This strap holds the front of a glove's palm piece to the back of the hand. It passes round the thumb side of the palm, just behind the index finger.

Requirements:
- One end is fixed for good to the palm piece's inner face, 42 mm below the outer face of the back plate. The palm piece is printed in soft TPU 85A.
- The other end fastens on a stud on the back of the hand. The stud's shank is 5.5 mm across, its head 7 mm, with 4 mm between plate and head. Another strap, 2 mm thick, shares it and lies underneath.
- The workshop sets it tighter or looser for each wearer, without tools.
- Allow 40 N of pull.
- Skin contact, sweat, constant flexing.
- Ten a year.

A strap that is its own fastener needs no buckle, so I cut a chain of five rings from 2 mm thermoplastic polyurethane sheet of 85A hardness; the cast kind would not fuse. Laser cutting needs no tool, and the strap is then set warm to its curve round the hand.

Each ring is 15 mm across with a 5.5 mm hole that fits the stud's shank. The hole stretches by 27% to pass the 7 mm head, then closes under it. At 2 mm thick the strap takes half of the stud's 4 mm grip and leaves half for the one below.

Rings sit at 21.5 mm pitch. The third is the normal place, so there are two steps looser, but only one tighter. The fifth ring can't go on the stud: it would leave 43 mm of strap to the palm piece, and the straight line through the hand is already 48 mm. The necks between them are 8.5 mm wide and do the bending, while the rings stay flat. At 40 N a neck of 17 mm² carries 2.4 MPa. The last 11 mm lies flat on the palm piece, to be fused there.

The part in FreeCAD (millimetres):

```python
"""Near ring strap. y = 0 is the outer face of the back plate where it is flat, and y runs down toward the palm; x runs up the arm from the stud, and z toward the little finger."""

import FreeCAD as App
import Part
from FreeCAD import Vector
from math import cos, radians, sin, sqrt

SHEET = 3
STRAP_T = 2
STRIP_W = 27
FINGER_Z = 18.5
ARCH, ARCH_R = 11, 50  # the back falls toward the little finger
TAB_END = -34
RING_D, RING_HOLE, RING_PITCH, RING_NECK = 15, 5.5, 21.5, 8.5
TAIL_BENDS = (-3, -2)
NEAR_BENDS = (12, 68)
PALM_FRONT_Y = 42
LAP = 11


def walk(start, runs, distance=None):
    """Where a course ends, or where it is after that distance."""
    y, z, heading, side = start
    for length, turn in runs:
        if distance is not None:
            share = min(max(distance / length, 0), 1)
            distance, length, turn = distance - length, length * share, turn * share
        chord = 2 * length / radians(turn) * sin(radians(turn) / 2) if turn else length
        y += chord * sin(radians(heading + turn / 2))
        z += chord * cos(radians(heading + turn / 2)) * side
        heading += turn
    return y, z, heading, side


def walk_back(start, runs):
    """Where these runs begin, if they end at start."""
    return walk(start, [(-length, -turn) for length, turn in runs[::-1]])


def beside(station, offset):
    """(y, z) at an offset from the course, away from the hand."""
    y, z, heading, side = station
    return y - offset * cos(radians(heading)), z + side * offset * sin(radians(heading))


def face_at(course, distance):
    """The middle plane of a sheet at that place, looking away from the hand."""
    y, z, heading, side = walk(*course, distance)
    return App.Placement(Vector(0, y, z), App.Rotation(Vector(1, 0, 0), 90 - side * heading))


def arc(radius, turn):
    return radius * radians(turn), turn


def landed(start, runs, palm_y, lap=LAP):
    """A strap's course, closed by the bend that lays its end on the inner face of the palm piece."""
    y, _, heading, _ = walk(start, runs)
    radius = (palm_y - STRAP_T / 2 - y) / (1 + cos(radians(heading)))
    return start, [*runs, arc(radius, 180 - heading), (lap, 0)]


def ring_runs(bends):
    """From the middle of the first ring to the far edge of the last: rings stay flat, necks bend."""
    return [(RING_D / 2, 0)] + [run for bend in bends for run in ((RING_PITCH - RING_D, bend), (RING_D, 0))]


def course_section(course, thickness, x=0):
    """The section of a sheet that follows a course."""
    start, runs = course
    inner, outer, ends = [], [], []
    for k, (length, turn) in enumerate(runs):
        here = walk(start, runs[:k])
        for edges, offset in ((inner, -thickness / 2), (outer, thickness / 2)):
            a, b, c = (Vector(x, *beside(walk(here, [(length * share, turn * share)]), offset)) for share in (0, 0.5, 1))
            if turn:
                edges.append(Part.Arc(a, b, c).toShape())
            else:
                edges.append(Part.LineSegment(a, c).toShape())
    for end in (start, walk(start, runs)):
        a, b = (Vector(x, *beside(end, offset)) for offset in (-thickness / 2, thickness / 2))
        ends.append(Part.LineSegment(a, b).toShape())
    return Part.Face(Part.Wire([*inner, ends[1], *outer[::-1], ends[0]]))


def ring_plate(first):
    """A ring without its hole, cut straight where the neck covers its rim; the first ring has a neck only toward -y."""
    r, z = RING_D / 2, -STRAP_T / 2
    a = RING_NECK / 3
    b = sqrt(r**2 - a**2)
    if first:
        curves = [
            Part.Arc(Vector(a, -b, z), Vector(0, r, z), Vector(-a, -b, z)),
            Part.LineSegment(Vector(-a, -b, z), Vector(a, -b, z)),
        ]
    else:
        curves = [
            Part.Arc(Vector(a, -b, z), Vector(r, 0, z), Vector(a, b, z)),
            Part.LineSegment(Vector(a, b, z), Vector(-a, b, z)),
            Part.Arc(Vector(-a, b, z), Vector(-r, 0, z), Vector(-a, -b, z)),
            Part.LineSegment(Vector(-a, -b, z), Vector(a, -b, z)),
        ]
    return Part.Face(Part.Wire([curve.toShape() for curve in curves])).extrude(Vector(0, 0, STRAP_T))


BACK_START_Z = TAB_END - 2
BACK = ((SHEET / 2, BACK_START_Z, 0, 1), [(STRIP_W / 2 - FINGER_Z - BACK_START_Z, 0), arc(ARCH_R, ARCH), (STRIP_W + 5, 0)])


def on_back(z):
    """The place on the middle plane of the back plate over z."""
    distance = z - BACK_START_Z
    return walk(*BACK, distance + z - walk(*BACK, distance)[1])


def start_on_back(z, offset, side):
    """The start of a course that lies along the back, at an offset from its middle plane."""
    station = on_back(z)
    return (*beside(station, offset), side * station[2], side)


TAIL_START = walk_back(start_on_back(0, (SHEET + 3 * STRAP_T) / 2, -1), [*ring_runs(TAIL_BENDS)[:-1], (RING_D / 2, 0)])
NEAR_RINGS = landed(TAIL_START, ring_runs(TAIL_BENDS + NEAR_BENDS), PALM_FRONT_Y)
NEAR_RING_COUNT = len(TAIL_BENDS + NEAR_BENDS) + 1
course = NEAR_RINGS
rings = NEAR_RING_COUNT

strap = course_section(course, STRAP_T, -RING_NECK / 2).extrude(Vector(RING_NECK, 0, 0))
plates = []
holes = []
for k in range(rings):
    place = face_at(course, k * RING_PITCH).toMatrix()
    plates.append(ring_plate(k == 0).transformed(place))
    holes.append(Part.makeCylinder(RING_HOLE / 2, 2 * STRAP_T, Vector(0, 0, -STRAP_T)).transformed(place))

strap = strap.multiFuse(plates).removeSplitter()
strap = strap.cut(holes)

result = strap
Part.show(result)
```
